The main antenna of a 1:36 spacecraft model: a reflector 1.09 m across on the craft, with its feed in front. Speakers turn the mast by pushing this part round, against about 5 N mm of friction.

Take the mast's axis as zero. The mast is an upright brass tube of 2 mm, and the reflector looks out square to it. A brass pin, 0.8 mm in diameter and 15 mm long, lies along the reflector's axis. It enters the tube's front wall and stops 0.75 mm from zero; its other end may show. It fixes height and aim, and glue does the rest.

Above the mast's bearing there is room for a radius of 18 mm. A fingertip may press 5 N on the rim, toward the mast. Back and front both show. 24 a year, indoors.

I print reflector, saddle, struts and feed as one piece in milky resin. Separate struts would need a jig, and a mould is out of reach at 24 a year. It prints on its edge, which keeps support marks off the back.

The reflector is 27.5 mm across, 9 % under scale, and 4.8 mm deep. The fingertip gives 5 x 11.25 = 56 N mm at the edge of the 5 mm hub, so the shell is thickest there, at 1.5 mm. A strip only as wide as the hub would see 30 MPa, against about 45 for the resin. Toward the rim it thins to 0.8 mm.

Behind the hub a saddle 2.2 mm wide straddles the mast, and its cheeks reach 0.6 mm past the axis, so glue and pin share the turning. Three 1 mm struts carry the feed. A 1.2 mm hole runs through feed and hub for the pin, which shows 0.55 mm in front.

The part in build123d (millimetres):

```python
"""Dish. The reflector with its saddle, which straddles the mast, and its feed on three struts.
z = 0 is the back of the reflector's centre, 2.2 mm in front of the mast's axis; z points the way it looks, and the mast runs along x."""

import math
from build123d import *

CUT_PLAY = 0.4  # usual play where a laser-cut or printed face is one side of the fit
KEY_PLAY = 0.2  # play of a printed tenon, peg or dowel that aims its piece
PASTE = 0.02
MAST_D = 2
DISH_D = 27.5
DISH_DEPTH, DISH_T, DISH_EDGE, DISH_LAND = 4.8, 1.5, 0.4, 0.8  # thickest at the hub, where a finger on the rim bends it most
HUB_D, HUB_OFFSET, HUB_WRAP = 5, 2.2, 0.6  # from the mast's axis to the dish, and on to the tips of the saddle's cheeks
PIN_D, PIN_L = 0.8, 15
STRUTS, STRUT_D = 3, 1
STRUT_FOOT, STRUT_HEAD = (10, 3), (1.6, 12.2)  # radius and height
FEED_D, FEED_T, FEED_H, HORN_D, HORN_L = 5, 1.5, 11.5, 2.6, 1.5
UP = (Align.CENTER, Align.CENTER, Align.MIN)
DOWN = (Align.CENTER, Align.CENTER, Align.MAX)


def sag_point(a, b, centre_z):
    """The middle of the arc from a to b about a centre on the axis."""
    x, z = (a[0] + b[0]) / 2, (a[1] + b[1]) / 2 - centre_z
    grow = math.hypot(a[0], a[1] - centre_z) / math.hypot(x, z)
    return x * grow, centre_z + z * grow


def sphere_centre(a, b):
    """The height of the centre of the sphere through two points (radius, height)."""
    return (b[0] ** 2 + b[1] ** 2 - a[0] ** 2 - a[1] ** 2) / (2 * (b[1] - a[1]))


def bowl_arc(centre, rim):
    return centre, sag_point(centre, rim, sphere_centre(centre, rim)), rim


rim_z, saddle_d = DISH_DEPTH + DISH_EDGE, MAST_D + KEY_PLAY
back = bowl_arc((HUB_D / 2, 0), (DISH_D / 2, DISH_DEPTH))
face = bowl_arc((HUB_D / 2, DISH_T), (DISH_D / 2 - DISH_LAND, rim_z))
foot, head = [Vector(radius, 0, height) for radius, height in (STRUT_FOOT, STRUT_HEAD)]
with BuildPart() as dish:
    with BuildSketch(Plane.XZ):
        with BuildLine():
            ThreePointArc(*back)
            Polyline(back[2], (DISH_D / 2, rim_z), face[2])
            ThreePointArc(*face)
            Polyline(face[0], (0, DISH_T), (0, -HUB_OFFSET - HUB_WRAP), (HUB_D / 2, -HUB_OFFSET - HUB_WRAP), back[0])
        make_face()
    revolve(axis=Axis.Z)
    # Saddle
    with BuildSketch(Plane.YZ):
        with Locations((0, -HUB_OFFSET + MAST_D / 2 + PASTE - saddle_d)):
            SlotOverall(2 * saddle_d, saddle_d, rotation=90)
    extrude(amount=HUB_D, both=True, mode=Mode.SUBTRACT)
    # Feed and struts
    with Locations((0, 0, FEED_H)):
        Cylinder(FEED_D / 2, FEED_T, align=UP)
        Cylinder(HORN_D / 2, HORN_L, align=DOWN)
    with Locations(*[Rot(0, 0, 360 * k / STRUTS + 90) * Plane(foot, z_dir=head - foot).location for k in range(STRUTS)]):
        Cylinder(STRUT_D / 2, (head - foot).length, align=UP)
    # Hole for the pin
    with Locations((0, 0, -HUB_OFFSET)):
        Cylinder((PIN_D + CUT_PLAY) / 2, PIN_L + HUB_OFFSET, align=UP, mode=Mode.SUBTRACT)

result = dish.part
```
